- Carries the bearings of a robot's wrist under the end of the arm's last link.
- Datum: wrist axis, z = 0 at the link's underside, up positive.
- Link: round end of 39 radius, M3 threads on a 65 circle, six, the first at 30°. A cover plate stops at the housing in an arc 78.6 across.
- Actuator: flange 72 across from z = -6 to 0, clamped between link and housing; pilot 51.95 across from z = -13 to -6. Above the flange a 56.95 shoulder centres it in the link's 57 bore.
- Two ball bearings 40 x 52 x 7, side by side, z = -27 to -13.
- Lip seal 42 x 52 x 4 below them.
- The turning head's top is at z = -34. A 3 mm stop pin, 30 from the axis at 180°, must reach down toward it and meet the head's own pin, which stands up to z = -32.3 on the same radius.
- Load: a 4.5 kg head, centred 145 off the axis; 8 N·m on the stop.
- Wet with juice and drips. 30 a year.

Bearings, actuator pilot and link must share one axis. I turn the housing from 6061 bar and cut the flange recess and the bearing seat in one chucking.

It is 78 across, flush with the link's end, and 31.95 high, which leaves 2 mm above the turning head and 0.3 above its pin. From the top come a 72.05 recess for the actuator's flange, then one bore of 51.99 that presses both bearings and centres the pilot. A 49 mm lip, 1 thick, stops the bearings and parts them from the seal, which goes in from below.

The recess is 5.95 deep for the 6 mm flange, so the screws clamp the flange and the rim stays 0.05 clear of the link. At a full 6, a cut slightly too deep would land the rim first and leave the flange loose. I measure each lot's flanges before turning and keep the recess 0.05 shallower than the thinnest. The rim is set in sealant against the juice.

Six M3 screws pass up through housing and flange into the link. Their heads are sunk 10 mm, and 3.25 of wall remains on both sides of each pocket. The stop pin's hole lies midway between two of them.

The head tilts with 4.5 x 9.81 x 0.145 = 6.4 N·m. With bearing centres 7 apart, each takes about 900 N. The short span saves height but shows any play, so droop is to be measured.

CAD program (build123d, mm):

```python
"""Wrist housing. The link's underside, z = 0 in the brief, is at z = 1158 here."""

import math
from build123d import *

UP = (0, 0, 1)
DOWN = (0, 0, -1)
CUT = Mode.SUBTRACT


def sin(degrees):
    return math.sin(math.radians(degrees))


def cos(degrees):
    return math.cos(math.radians(degrees))


def tan(degrees):
    return math.tan(math.radians(degrees))


def spot(x, y, z, way=UP):
    """Where a screw's head bears; way points from the work to the head."""
    return Plane((x, y, z), z_dir=way).location


def circle_of(count, diameter, z, way=UP, start=0, x=0, y=0):
    """Places on a bolt circle about an upright axis."""
    return [spot(x + diameter / 2 * cos(start + 360 * k / count), y + diameter / 2 * sin(start + 360 * k / count), z, way) for k in range(count)]


def under(places, grip):
    return [place * Pos(0, 0, -grip) for place in places]


def behind(places, grip):
    """Places of the nuts that these screws reach after passing grip."""
    return [place * Rot(180, 0, 0) for place in under(places, grip)]


CLEARANCE = {2: 2.4, 2.5: 2.9, 3: 3.4, 4: 4.5, 5: 5.5, 6: 6.6, 8: 9, 10: 11}
DRILL_POINT = 140
LEAD_IN = 0.4
PRESS = 0.01
DOWEL_PRESS = 0.02
OUTER_Z0 = 1158
WRIST_R = 39
WRIST_Z0, HEAD_TOP = 1126, 1124
WRIST_SEAL = (42, 52, 4)  # lip seal G 42 x 52 x 4
WRIST_BEARING, WRIST_BEARING_Z = (40, 52, 7), WRIST_Z0 + WRIST_SEAL[2] + 1  # two 6808 thin-section bearings
WRIST_FLANGE_Z = OUTER_Z0 - 6
WRIST_RIM_Z = OUTER_Z0 - 0.05  # clear of the link, so that the screws clamp the flange; sealant fills the gap
WRIST_SCREWS = circle_of(6, 65, WRIST_Z0 + 10, DOWN, 30)
HOUSING_STOP = spot(-30, 0, HEAD_TOP + 0.3)


def drill(places, diameter, depth, start=0, mode=CUT):
    """Plain holes from start to start + depth under each place."""
    with Locations(*under(places, start + depth / 2)):
        Cylinder(diameter / 2, depth, mode=mode)


def blind(places, diameter, depth, start=0):
    """Drilled holes that end in the drill's point."""
    point = diameter / 2 / tan(DRILL_POINT / 2)
    drill(places, diameter, depth, start)
    with Locations(*behind(places, start + depth + point / 2)):
        Cone(diameter / 2, 0, point, mode=CUT)


def chamfered(profile):
    """(radius, z) corners of a profile of (diameter, z) or (diameter, z, chamfer)."""
    corners = [Vector(row[0] / 2, row[1]) for row in profile]
    out = []
    for k, (row, corner) in enumerate(zip(profile, corners)):
        neighbours = (corners[k - 1], corners[(k + 1) % len(corners)])
        out += [corner + (other - corner).normalized() * row[2] for other in neighbours] if len(row) > 2 else [corner]
    return [(point.X, point.Y) for point in out]


def shape(corners):
    """A face in XY through (x, y) or (x, y, corner radius)."""
    face = Face(Wire.make_polygon([row[:2] for row in corners]))
    for row in corners:
        if len(row) > 2:
            face = face.fillet_2d(row[2], [face.vertices().sort_by_distance(row[:2])[0]])
    return face if face.normal_at().Z > 0 else -face


def turned(profile, mode=Mode.ADD):
    revolve(Plane.XZ * shape(chamfered(profile)), Axis.Z, mode=mode)


WRIST_HOUSING = [(WRIST_SEAL[1], WRIST_Z0, LEAD_IN), (2 * WRIST_R, WRIST_Z0, 1), (2 * WRIST_R, WRIST_RIM_Z), (72.05, WRIST_RIM_Z, LEAD_IN), (72.05, WRIST_FLANGE_Z),
                 (WRIST_BEARING[1] - PRESS, WRIST_FLANGE_Z, LEAD_IN), (WRIST_BEARING[1] - PRESS, WRIST_BEARING_Z), (49, WRIST_BEARING_Z), (49, WRIST_Z0 + WRIST_SEAL[2]),
                 (WRIST_SEAL[1], WRIST_Z0 + WRIST_SEAL[2])]

with BuildPart() as part:
    turned(WRIST_HOUSING)
    drill(WRIST_SCREWS, CLEARANCE[3], WRIST_FLANGE_Z - WRIST_Z0 - 10)
    drill(WRIST_SCREWS, 6.5, 10, -10)
    blind(behind([HOUSING_STOP], 0), 3 - DOWEL_PRESS, 11)

result = part.part
```
